Design the skeleton of a motorised prosthetic hand, five a year, used indoors. Millimetres from the wrist face: x to the fingertips, y to the palm, z to the thumb.

- Wrist: four M4 on a 26 circle round y 6, z −13; 10 pilot bore.
- Fingers: tongues 9.4 wide on 3 mm pins at y 0, (x,z) (101,30), (101,10), (95.5,−10), (88.5,−30).
- Four 16 x 34 motors, faces at x 60, axes y −6.3, z 26, 8, −11, −28. Their bracket is screwed on from the back at x 67.5, z 17, −1.5, −19.5.
- Two 3 mm cross rods at (x,y) (51.2,7.6) and (75.3,7.3) carry cord levers and sheaves, 2.5 either side of each motor axis.
- Thumb axis y 19.5, z 27: a 3 mm pin at the wrist, an 8 mm journal at x 43 to 47, servo flange at x 53.5.
- Covers meet it at y −8 and 5.6; M3 at (76,41.2), (66,−40.2), (4.8,11), (4.8,−30.2).

Each cord pulls 96 N. Straight fingers stop here, against 5 N m.

With so many seats in one piece and only five a year, this is printed in ABS. It stands on its back seam at y −8, and the motor bay opens that way, so the motors go in as one unit. Print accuracy won't do for pins, so their holes and the thumb's 8.1 mm journal are reamed.

The cords try to pull motors and knuckles together. Five ribs from x 45 to 78.3 carry both rods in 3.1 mm holes, and three of them take the bracket's screws; three webs lead on from these to the knuckles. Levers run in the lanes between the ribs, sheaves in pockets in the ribs' flanks.

Each knuckle is a fork with a 10 mm gap, 0.3 mm clear on each side of the tongue, and 4.6 mm cheeks. At 20 mm pitch that leaves 0.8 mm between neighbouring forks. The cheeks end in lobes at the back that stop a straight finger. As drawn, the frame behind them won't hold the 5 N m: each web meets its rib in a neck of only 3.8 x 5 mm, a section modulus of 12 mm³, and half the moment on each of the two webs behind the middle finger makes about 200 MPa, where printed ABS breaks at about 30. Before it is made, the front wall must rise from y 5.6 to 13 and all five ribs must run into it, 11 mm deep, with the cord slots open to the top and the palm cover notched to suit. The two ribs on the little finger's side are only 4.5 and 5 mm wide and would still see up to 28 MPa, so they and the wall in front of them must rise to y 16, 14 mm deep. With half the moment on each rib behind a finger, the middle finger's two, 8 and 9 mm wide beside their sheave pockets, then see about 16 MPa, the little finger's 18, and the index finger's outer one, 6.5 mm wide, the most at 20. The wrist wall is 8.9 mm thick, enough for M4 inserts. Side walls are 1.8 mm.

The part in build123d (millimetres):

```python
"""Palm frame. x 0 is the wrist end of the side walls; the pad that meets the wrist stands 0.4 mm proud of it, at x -0.4."""

import math
from collections import namedtuple
from build123d import *

DIGITS = ("index", "middle", "ring", "little", "thumb")
KNUCKLES = dict(index=(101, 30), middle=(101, 10), ring=(95.5, -10), little=(88.5, -30))  # x, z
PIN = 3
PRESS = 0.05
LEAD_IN = 0.4
PRESS_HOLE = PIN - PRESS
FORK_GAP = 10
CHEEK_R = 7
LAND_FROM = (6.9, -0.3)
LAND_SLOPE = 20
LOBE_NOSE_R = 1.5
LOBE_BACK_R = 3
LOBE_BACK = (-7.6, -5.8)
Hinge = namedtuple("Hinge", "pin tongue lobe arm keeper wire coil preload")
KNUCKLE = Hinge(PIN, 6.9, 11.5, 6.4, (9.8, 4.2), 0.6, 10.5, 15)
MIDDLE_JOINT = Hinge(PIN, 6.3, 10, 3.5, (5.4, 3.2), 0.5, 7.5, 15)
LONG_LEG = 10.5
LEG_Z = -4.55
LEG_HOLE = 1.6
TENDON = 0.6
Wheel = namedtuple("Wheel", "arm d width")
SHEAVE = Wheel(MIDDLE_JOINT.arm, 8.8, 2.6)
SHEAVE_PLAY = 0.4
SHEAVE_SLOT, SHEAVE_ROOM = SHEAVE.width + SHEAVE_PLAY, SHEAVE.d + TENDON  # the gap round the rim is too narrow for the cord
BACK_SEAM = -8
PALM_SEAM = 5.6
WALL = 1.8
PLAY = 0.3
KNUCKLE_FACE, CHEEK_W = 8, 4.6
FORK_W = FORK_GAP + 2 * CHEEK_W
NOTCH_X, NOTCH_Z = 43, 15.3
ULNAR_SIDE = [(0, -35, 5), (54, -40.3, 20), (64.5, -44.2, 6)]
RADIAL_SIDE = [(76, 45.2, 6), (NOTCH_X, 39.2, 40), (0, 28.5, 5)]
STEPS = [(80.5, -40.6, 4), (80.5, -19.5, 1.5), (87.5, -16.5, 3), (87.5, 0.5, 1.5), (93, 3.5, 3), (93, 41, 5)]
FRAME_PLAN = [*ULNAR_SIDE, *STEPS, *RADIAL_SIDE]
COVER_SCREWS = [(76, 41.2), (66, -40.2), (4.8, 11), (4.8, -30.2)]
SCREW_BOSS = 7.4
GUSSET = [(8, -30), (29, -36.1), (45, -37.4)]  # inner edge of the side wall where it grows out of the wrist
M3_INSERT = 4
M4_INSERT = 5
PILOT_22 = 1.75
MOTOR_D = 16
MOTOR_X = 60
MOTOR_Y = -6.3
MOTOR_Z = (26, 8, -11, -28)
SPOOL_AT = 3.9
SPOOL_FLANGE = 0.8
SPOOL_BAY = 1.8
SPOOL_HUB = 4.4
SPOOL_SHOULDER = (6, 0.2)
SPOOL_BODY = 2 * (SPOOL_FLANGE + SPOOL_BAY) + SPOOL_HUB
BAYS = {side: (SPOOL_BODY + side * (SPOOL_HUB + SPOOL_BAY)) / 2 for side in (-1, 1)}  # middles of the straightening and the bending strand's bays
STUB_AT = SPOOL_BODY + SPOOL_SHOULDER[1]
BEARING_AT = SPOOL_AT + STUB_AT
BEND_SIDE, STRAND_Z = dict(index=1, middle=1, ring=1, little=-1, thumb=1), 2.5  # the bending strand leaves its spool on the side of its knuckle
DECK = (2, 3.8)
LEVER_PIVOT = (51.2, 7.6)
LEVER_W = 6.4
LEVER_TOE = 11.5
LEVER_LANE = (-STRAND_Z - LEVER_W / 2 - PLAY, -STRAND_Z + LEVER_W / 2 + PLAY)
SHEAVE_LANE = (STRAND_Z - SHEAVE_SLOT / 2, STRAND_Z + SHEAVE_SLOT / 2)
LEAD_SHEAVE_AT = (MOTOR_X + SPOOL_AT + BAYS[1] + SHEAVE.arm, 7.3)
SPRING_AT = 7
SPRING_D = 3.2
SPRING_WIRE = 0.4
ROD_HOLE = 3.1
RIB_X, RIB_TOP, RIB_SPAN = (45, 53, 78.3), (13, 10.6), 73
TAB_Z = [(a + b) / 2 for a, b in zip(MOTOR_Z, MOTOR_Z[1:])]
TAB_W = 5
TAB_HOLE_X = 67.5
PLATE_X = MOTOR_X + BEARING_AT
PLATE_T = 3
TIE_W = 2.5
TIE_Y = -4.6
TIE_BAR = (10.1, 12.3)
BUNDLE_AT = (14.9, -13)
THUMB_AXIS = (19.5, 27)
LUG_T = 4
LUG_R = 5
SERVO_FLANGE_X = (53.5, 55.1)
SERVO_HOLES = (-19.8, 8.2)
JOURNAL_X, JOURNAL_R, JOURNAL_BORE = (NOTCH_X + PLAY, 47), 5.8, 8.1
WRIST_AXIS, WRIST_PAD, WRIST_WALL, WRIST_BLOCK, WRIST_PCD, WRIST_PILOT = (6, -13), 0.4, 8.5, 27.6, 26, 10
SMALL_CHAMFER = 0.3
X, Y, Z = Vector(1, 0, 0), Vector(0, 1, 0), Vector(0, 0, 1)
CUT = Mode.SUBTRACT


def sin(angle):
    return math.sin(math.radians(angle))


def cos(angle):
    return math.cos(math.radians(angle))


def outline(corners):
    """A flat face through corners (u, v, radius)."""
    spots, bends = [Vector(u, v) for u, v, _ in corners], []
    for before, here, after, (_, _, r) in zip(spots[-1:] + spots, spots, spots[1:] + spots, corners):
        a, b = (before - here).normalized(), (after - here).normalized()
        half = math.acos(a.dot(b)) / 2
        bends.append((here + a * r / math.tan(half), here + (a + b).normalized() * (r / math.sin(half) - r), here + b * r / math.tan(half), r))
    edges = []
    for (start, middle, end, r), following in zip(bends, bends[1:] + bends):
        if r:
            edges.append(Edge.make_three_point_arc(start, middle, end))
        edges.append(Edge.make_line(end, following[0]))
    return Face(Wire(edges))


def oblong(us, vs, r=0.0):
    (u0, u1), (v0, v1) = sorted(us), sorted(vs)
    return outline([(u0, v0, r), (u1, v0, r), (u1, v1, r), (u0, v1, r)])


def both(size):
    return -size / 2, size / 2


def drawn_in(corners, amounts):
    """The corners of an anticlockwise outline whose edges have moved inward by these amounts."""
    spots = [Vector(u, v) for u, v, _ in corners]
    amounts = amounts if isinstance(amounts, list) else [amounts] * len(spots)
    inward = [Z.cross(b - a).normalized() for a, b in zip(spots, spots[1:] + spots)]
    moved = []
    for k, (u, v, r) in enumerate(corners):
        m, n, p, q = inward[k - 1], inward[k], amounts[k - 1], amounts[k]
        turn = m.X * n.Y - m.Y * n.X
        moved.append((u + (p * n.Y - q * m.Y) / turn, v + (q * m.X - p * n.X) / turn, max(r - math.copysign(min(p, q), turn), 0.6)))
    return moved


def level(y):
    """The plane of the palm at height y; its coordinates are the hand's x and z."""
    return Plane.XZ.offset(-y)


def slab(xs, ys, zs, r=0.0, mode=Mode.ADD):
    """A rectangular pad or pocket, its corners rounded about z."""
    extrude(Plane.XY.offset(zs[0]) * oblong(xs, ys, r), zs[1] - zs[0], dir=Z, mode=mode)


def blade(face, zs, mode=Mode.ADD):
    """A pad or pocket with this outline, between two heights."""
    extrude(Pos(0, 0, min(zs)) * face, max(zs) - min(zs), dir=Z, mode=mode)


def sheave_way(at, angle, length):
    """The room round a sheave, and the straight way on which it goes in."""
    r = SHEAVE_ROOM / 2
    return Pos(*at) * Rot(0, 0, angle) * outline([(-r, -r, r - 0.05), (length, -r, 0), (length, r, 0), (-r, r, r - 0.05)])


def boss(at, way, d, length, mode=Mode.ADD):
    with Locations(Plane(at, z_dir=way)):
        Cylinder(d / 2, length, align=(Align.CENTER, Align.CENTER, Align.MIN), mode=mode)


def bore(at, way, d, depth, lead=0.0):
    """A hole from a point along a direction, with a lead-in chamfer if asked."""
    boss(at, way, d, depth, CUT)
    if lead:
        with Locations(Plane(at, z_dir=way)):
            Cone(d / 2 + lead, d / 2, lead, align=(Align.CENTER, Align.CENTER, Align.MIN), mode=CUT)


def leg_hole(place, hinge):
    """Takes the long leg of the return spring, in the floor of the fork at this place"""
    mouth = Plane(place * Pos(-CHEEK_R, (LEG_HOLE - hinge.coil) / 2, LEG_Z))
    bore(mouth.origin, -mouth.x_dir, LEG_HOLE, LONG_LEG - CHEEK_R + 1)


def land(x):
    return LAND_FROM[1] - (x - LAND_FROM[0]) * sin(LAND_SLOPE) / cos(LAND_SLOPE)


def cheek_end(hinge):
    """Corners of a fork's end about its pin: the stop's lobe at the back, round towards the palm."""
    return [(hinge.lobe, LOBE_BACK[1], LOBE_BACK_R), (hinge.lobe, land(hinge.lobe), LOBE_NOSE_R), (*LAND_FROM, 0), (LAND_FROM[0], CHEEK_R, CHEEK_R - 0.2)]


def wrist_block(play=0.0):
    """The frame's wrist wall, which stands through the palm cover."""
    (y, z), half = WRIST_AXIS, WRIST_BLOCK / 2 + play
    return Plane.YZ.offset(-WRIST_PAD) * outline([(BACK_SEAM, z - half, 0), (y + half, z - half, 3), (y + half, z + half, 3), (BACK_SEAM, z + half, 0)])


def wrist_screws():
    y, z = WRIST_AXIS
    return [(y + WRIST_PCD / 2 * cos(angle), z + WRIST_PCD / 2 * sin(angle)) for angle in (45, 135, 225, 315)]


def knuckle_holes():
    """Mouth, direction and depth of the knuckle pins' holes: one through index and middle from the thumb side, two from the other."""
    (x, index_z), (_, middle_z), *others = KNUCKLES.values()
    return [((x, 0, index_z + FORK_W / 2), -Z, index_z - middle_z + FORK_W), *(((x, 0, z - FORK_W / 2), Z, FORK_W) for x, z in others)]


def knuckle_cheek(z0, z1, x):
    with BuildPart() as cheek:
        root = -KNUCKLE_FACE + PLAY
        profile = [(-15, BACK_SEAM, 0), (-1, BACK_SEAM, 0), *cheek_end(KNUCKLE), (root, CHEEK_R, 0), (root, PALM_SEAM, 0), (-15, PALM_SEAM, 0)]
        extrude(Pos(x, 0, z0) * outline(profile), z1 - z0, dir=Z)
        chamfer([edge for edge in cheek.edges().filter_by(Plane.XY) if edge.center().X > x + root + 0.1 and edge.center().Y > BACK_SEAM + 0.01], LEAD_IN)
    return cheek.part


def lanes(lane):
    """From and to in z of a lane beside each finger's motor, from the little finger up."""
    return sorted(sorted(z + BEND_SIDE[name] * offset for offset in lane) for name, z in zip(DIGITS, MOTOR_Z))


inner = drawn_in(FRAME_PLAN, [WALL] * 3 + [2.2] * 5 + [WALL] * 4)
axis_y, axis_z = THUMB_AXIS
edges = [-RIB_SPAN / 2, *(z for lane in lanes(LEVER_LANE) for z in lane), RIB_SPAN / 2]
with BuildPart() as bay:  # motor bay, open to the back
    extrude(level(BACK_SEAM) * outline(inner), DECK[0] - BACK_SEAM, dir=Y)
    with BuildPart() as well:  # the deck is open over the leads and the spools
        extrude(level(DECK[0]) * oblong((WRIST_WALL, 25), (-40, NOTCH_Z - WALL), 2), 4, dir=Y)
        slab((LEVER_PIVOT[0] + LEVER_TOE + 0.5, 100), (DECK[0], PALM_SEAM), both(100))
        slab((NOTCH_X + 2.2, 100), (DECK[1], PALM_SEAM), both(100))
        slab((WRIST_WALL, 100), (DECK[1], PALM_SEAM), (-50, NOTCH_Z - WALL))
        extrude(level(DECK[0]) * outline(inner), PALM_SEAM - DECK[0], dir=Y, mode=Mode.INTERSECT)
    slab((0, WRIST_WALL), both(20), both(100), mode=CUT)
    gusset = [*GUSSET, (GUSSET[-1][0], -50), (GUSSET[0][0], -50)]
    extrude(level(BACK_SEAM) * outline([(x, z, 0) for x, z in gusset]), PALM_SEAM - BACK_SEAM, dir=Y, mode=CUT)
    for z in TAB_Z:  # webs that lead the tendons' pull from the ribs into the knuckles
        slab((PLATE_X + PLATE_T + PLAY, 100), (BACK_SEAM, PALM_SEAM), (z - TAB_W / 2, z + TAB_W / 2), mode=CUT)
    for zs in ((-50, edges[1]), (edges[-2], 50)):  # shelves that tie the outer ribs to the side walls
        slab((RIB_X[0], RIB_X[2]), (DECK[0], PALM_SEAM), zs, mode=CUT)
    for x, z in COVER_SCREWS:
        bore((x, BACK_SEAM, z), Y, SCREW_BOSS, 20)
with BuildPart() as frame:
    extrude(level(BACK_SEAM) * outline(FRAME_PLAN), PALM_SEAM - BACK_SEAM, dir=Y)
    for x, z in KNUCKLES.values():
        add(knuckle_cheek(z + FORK_GAP / 2, z + FORK_GAP / 2 + CHEEK_W, x))
        add(knuckle_cheek(z - FORK_GAP / 2 - CHEEK_W, z - FORK_GAP / 2, x))
    add(bay.part, mode=CUT)
    for x, z in KNUCKLES.values():  # flared slots that bring both strands into the plane of the knuckle's sheave
        face = x - KNUCKLE_FACE
        flare = [(face + 0.5, z - 1.6, 0), (face + 0.5, z + 1.6, 0), (face - 4, z + 3.4, 0), (face - 4, z - 3.4, 0)]
        extrude(level(-4) * outline(flare), 12, dir=Y, mode=CUT)
        leg_hole(Pos(x, 0, z), KNUCKLE)
    # saddle under the motors
    slab((38, 41), (MOTOR_Y + 3, DECK[0]), (-37.5, 37))
    for z in MOTOR_Z:
        bore((37, MOTOR_Y, z), X, MOTOR_D + 0.4, 5)
    # a rib on each side of each tensioner carries both rods, the deck under its toe and the motor bracket
    rib = outline([(RIB_X[0], DECK[0], 0), (RIB_X[2], DECK[0], 0), (RIB_X[2], RIB_TOP[1], 3), (RIB_X[1], RIB_TOP[0], 0), (RIB_X[0], RIB_TOP[0], 0)])
    for z0, z1 in zip(edges[::2], edges[1::2]):
        extrude(Plane.XY.offset(z0) * rib, z1 - z0, dir=Z)
    for zs in lanes(SHEAVE_LANE):  # pockets of the bending strands' sheaves
        blade(sheave_way(LEAD_SHEAVE_AT, 45, 8), zs, CUT)
        slab((LEAD_SHEAVE_AT[0] - SHEAVE.d / 2, RIB_X[2]), (DECK[0], LEAD_SHEAVE_AT[1]), zs, mode=CUT)
    for at in (LEVER_PIVOT, LEAD_SHEAVE_AT):
        for z0, z1 in zip(edges[::2], edges[1::2]):
            bore((*at, z0), Z, ROD_HOLE, z1 - z0, SMALL_CHAMFER)
    for zs in lanes(LEVER_LANE):
        boss((LEVER_PIVOT[0] + SPRING_AT, DECK[1], sum(zs) / 2), Y, SPRING_D - 2 * SPRING_WIRE - 0.5, 1.6)
    for z in TAB_Z:
        bore((TAB_HOLE_X, DECK[0], z), Y, PILOT_22, 7)
    # wrist wall
    extrude(wrist_block(), WRIST_WALL + WRIST_PAD, dir=X)
    boss((0, *WRIST_AXIS), -X, WRIST_PILOT - 0.3, 2.4)
    for y, z in wrist_screws():
        bore((-WRIST_PAD, y, z), X, M4_INSERT, WRIST_WALL + WRIST_PAD)
    eye_z = BUNDLE_AT[1] - 2, BUNDLE_AT[1] + 2  # eye for the tie round the leads
    slab((WRIST_WALL, TIE_BAR[1]), (BACK_SEAM, TIE_Y + 3.4), eye_z)
    slab((WRIST_WALL, TIE_BAR[0]), (TIE_Y - TIE_W / 2 - PLAY, TIE_Y + TIE_W / 2 + PLAY), eye_z, mode=CUT)
    # the thumb swings between a lug at the wrist and a journal in the servo's wall
    lug = [(PALM_SEAM - 1, NOTCH_Z + PLAY, 0), (axis_y + LUG_R, NOTCH_Z + PLAY, 1), (axis_y + LUG_R, axis_z + LUG_R, LUG_R - 0.1),
           (axis_y - LUG_R, axis_z + LUG_R, 4), (PALM_SEAM - 1, 26, 0)]
    extrude(Plane.YZ * outline(lug), LUG_T, dir=X)
    bore((0, axis_y, axis_z), X, PRESS_HOLE, LUG_T, LEAD_IN)
    slab(JOURNAL_X, (DECK[0], axis_y + 4), (axis_z + SERVO_HOLES[0] - 3, axis_z + 10.3))
    boss((JOURNAL_X[0], axis_y, axis_z), X, 2 * JOURNAL_R, JOURNAL_X[1] - JOURNAL_X[0])
    bore((JOURNAL_X[1], axis_y, axis_z), -X, JOURNAL_BORE, JOURNAL_X[1] - JOURNAL_X[0], LEAD_IN)
    for z, (z0, z1) in zip(SERVO_HOLES, ((-3, 1.9), (-1.9, 2.1))):
        slab((NOTCH_X + 1, SERVO_FLANGE_X[0]), (axis_y - 4.5, axis_y + 4), (axis_z + z + z0, axis_z + z + z1))
        bore((SERVO_FLANGE_X[0], axis_y, axis_z + z), -X, PILOT_22, 6)
    for x, z in COVER_SCREWS:
        bore((x, BACK_SEAM, z), Y, M3_INSERT, PALM_SEAM - BACK_SEAM)
    for at, way, depth in knuckle_holes():
        bore(at, way, PRESS_HOLE, depth, LEAD_IN)
    bore((KNUCKLES["ring"][0], 0, -20), -Z, PIN + 0.4, 22)  # the ring finger's pin passes the little finger's fork

result = frame.part
```
